When the nut of a glass clamp is backed off, its moving arm must follow by itself. A spring hidden in the hinge does this.

- It sits round a 4 mm pin, in a 3.2 mm gap between the moving arm's ears.
- It pushes apart two round-backed channels that face each other. Measured from the pin's axis, the fixed channel's inner back is 10.8 mm away, with a 3 mm radius; the moving one's is 12.8 mm away, with a 1.6 mm radius. Both can be reached 7 mm from the pin toward the jaws.
- The arms swing from 23° closed to 20° open, measured from parallel.
- Torque: at least 7 N mm fully open, to carry the arm's weight, and at most 30 N mm shut, so that little grip is lost.
- It may get wet with water or ethanol and cannot be reached for cleaning.
- 20,000 a year.

The narrow gap round a pin suits a torsion spring with two straight legs. Wire of 0.6 mm in about 3¼ turns is 2.7 mm long, inside the 3.2 mm gap. Stainless 301 needs no plating in a place that stays damp.

The coil's bore is 4.5 mm, so the pin guides it and it stays clear when wound tighter. Its mean diameter is 5.1 mm. The legs bend too, and count as (12.2 + 13.6) / (3π × 5.1) = 0.54 turns more, so the stiffness is 195,000 × 0.6⁴ / (64 × 5.1 × 3.80) = 20.4 N mm per radian. Wound by 21° with the arms open and 63° with them shut, it would give about 7.5 and 22.4 N mm. Both are within the limits, the first only just: coiled legs can come out some 10° off, which is 3.6 N mm, and 3.9 N mm would not carry the arm. So it must be coiled 10° wider. Wound by 31° and 73°, it gives about 11.0 and 26.0 N mm, and with legs 10° off still at least 7.4 and at most 29.6. The bending stress when shut is 32 × 26.0 / (π × 0.6³) = 1,230 MPa, where wire this thin has a strength of about 2,000 MPa and may be loaded to 70% of it.

The legs are about 12 and 14 mm long, and each tip rests in the round back of its channel.

The model shows the spring in place with the arms 7.5° closed, where it is wound by 58° and its legs stand 85° apart. It must be coiled with them 143° apart, at a mean diameter of 5.3 mm. Coiled as drawn, it would not push at all with the arms open.

The model, in CadQuery:

```python
"""Opening spring in place, wound by 58° with the arms 7.5° closed; not its free shape.

The pin's axis is z, the jaws lie toward -x and the fixed channel's back toward +y.
"""

from math import asin, atan2, degrees, hypot, sqrt
import cadquery as cq

M6 = 6
SHEET = 1.2
STUD_Y = 7.8
FIXED_R, MOVING_R = M6 / 2 + SHEET, M6 / 2 - 0.2  # outside, at the ears
TAIL = (STUD_Y + FIXED_R, FIXED_R)
HEEL = (14, MOVING_R)
WIRE = 0.6
COIL_R = 2.55
COIL_PITCH = 0.65
COILS = 3
LEG_X = -7
CLOSING = 7.5


def spring_leg(back, r):
    """A leg's slope and length, from the coil to where its tip lies in the channel's round back."""
    tip_y = back - r + sqrt((r - SHEET - WIRE / 2) ** 2 - SPRING_Z ** 2)
    reach = hypot(LEG_X, tip_y)
    return degrees(atan2(tip_y, -LEG_X) - asin(COIL_R / reach)), sqrt(reach ** 2 - COIL_R ** 2)


SPRING_Z = (COILS + 1 / 3) * COIL_PITCH / 2
FIXED_SLOPE, FIXED_LEG = spring_leg(*TAIL)
MOVING_SLOPE, MOVING_LEG = spring_leg(*HEEL)
WRAP = 360 * COILS + 180 - FIXED_SLOPE - MOVING_SLOPE + CLOSING


def spring_path():
    helix = cq.Wire.makeHelix(COIL_PITCH, COIL_PITCH * WRAP / 360, COIL_R)
    coil = helix.Edges()[0].moved(
        cq.Location(cq.Vector(0, 0, -SPRING_Z), cq.Vector(0, 0, 1), MOVING_SLOPE - CLOSING - 90)
    )
    start, end = coil.positionAt(0), coil.positionAt(1)
    ways = [cq.Vector(t.x, t.y, 0).normalized() for t in (coil.tangentAt(0), coil.tangentAt(1))]
    tip = start - ways[0] * MOVING_LEG
    legs = cq.Edge.makeLine(tip, start), cq.Edge.makeLine(end, end + ways[1] * FIXED_LEG)
    return cq.Wire.assembleEdges([legs[0], coil, legs[1]]), tip, ways[0]


path, tip, way = spring_path()
result = (
    cq.Workplane(cq.Plane(origin=tip, normal=way))
    .circle(WIRE / 2)
    .sweep(cq.Workplane(obj=path), transition="transformed")
)
```
